Squads want to hang an extra tool of up to 2 kg near the elbow of their robot's arm. Design its holder, for 25 robots a year.

All sizes are from the elbow's axis and the outer face of the arm's left tube; "ahead" is along the tool's clamp.

1. The tool clamps to two faces, 16 mm above the axis and 112 below. Each needs two M6 holes, 38 mm ahead and 12 behind, 18 mm outside the tube's face.
2. The arm is a 25 mm square steel tube. From the elbow it runs back and down at 53 degrees. Its end block reaches 25 mm ahead.
3. A shaft end with a 23 mm clip stands out from the tube at the elbow. Behind the clip, a bush's flange, 24 mm across and 1 mm thick, sits on the tube's outer face; the bush is pressed in after welding.
4. The forearm swings 26.5 mm inside the tube's outer face.
5. A 9 mm hole for a safety line is wanted at the front.
6. It is used outdoors and gets knocked.

Two parallel faces joined at the front make a C, and one strip of 3 mm steel gives that with two folds. S355 stands knocks and welds straight to the steel arm, and is painted with it against rust. The strip is laser-cut and then tumbled, since hands come near its edges.

The C is 128 mm high, and its front lies 63 mm ahead of the axis. The upper leg is 96 mm long and passes 13 mm above the axis, so it clears the clip by nearly 2 mm and the bush's flange by 1.3 mm. A weld bead there would keep the flange off the tube, so on the leg's underside the weld starts 8 mm ahead of the axis. The lower leg has to be 186 mm long, because the sloping tube lies much further back at that height.

Where the legs pass the arm they are 33 mm wide and butt against its outer face for welding. Further forward the strip widens to 55 mm and reaches 22 mm inward, still 4.5 mm short of the forearm. That gives the front face room for the safety line's hole beside the tool.

CAD program (OpenSCAD, mm):

```openscad
// Tool bracket. A strap outside the left tube, with M6 holes for an accessory's clamp.
//
// The origin lies on the tube's outer face, 63 mm ahead of the elbow's axis and 16 mm above it; x runs inward, y ahead and z up.

$fn = 96;

CLEAR_6 = 6.6;
CLEAR_8 = 9;
SHEET = 3;
BRACKET_W = [33, 55];
BRACKET_H = 128;
BRACKET_LEGS = [96, 186];
BRACKET_HOLES = [[-18, -25], [-18, -75]];  // in both legs
BRACKET_EYE = [13, -26];

upper = BRACKET_LEGS[0];
lower = BRACKET_LEGS[1];
eps = 0.01;

module oblong(u0, u1, v0, v1, r) {
    translate([u0 + r, v0 + r])
        offset(r = r)
            square([u1 - u0 - 2 * r, v1 - v0 - 2 * r]);
}

// The section of the sheet, bent at an inside radius of one thickness.
module folded() {
    difference() {
        oblong(-2 * lower, 0, -BRACKET_H, 0, 2 * SHEET);
        oblong(-3 * lower, -SHEET, SHEET - BRACKET_H, -SHEET, SHEET);
        // ends of the lower and upper legs
        translate([-3 * lower, -BRACKET_H - eps])
            square([2 * lower, BRACKET_H + 2 * eps]);
        translate([-3 * lower, -BRACKET_H / 2])
            square([3 * lower - upper, BRACKET_H]);
    }
}

// Narrows a leg behind y = front.
module leg_cut(front) {
    linear_extrude(height = 2 * (SHEET + eps), center = true)
        oblong(0, BRACKET_W[1], -2 * lower, front, 3);
}

module bracket() {
    difference() {
        translate([-BRACKET_W[0], 0, 0])
            rotate([90, 0, 90])
                linear_extrude(height = BRACKET_W[1])
                    folded();

        leg_cut(-25);
        translate([0, 0, -BRACKET_H])
            leg_cut(-100);

        for (p = BRACKET_HOLES)
            translate([p[0], p[1], -BRACKET_H - eps])
                cylinder(d = CLEAR_6, h = BRACKET_H + 2 * eps);

        translate([BRACKET_EYE[0], eps, BRACKET_EYE[1]])
            rotate([90, 0, 0])
                cylinder(d = CLEAR_8, h = SHEET + 2 * eps);
    }
}

bracket();
```
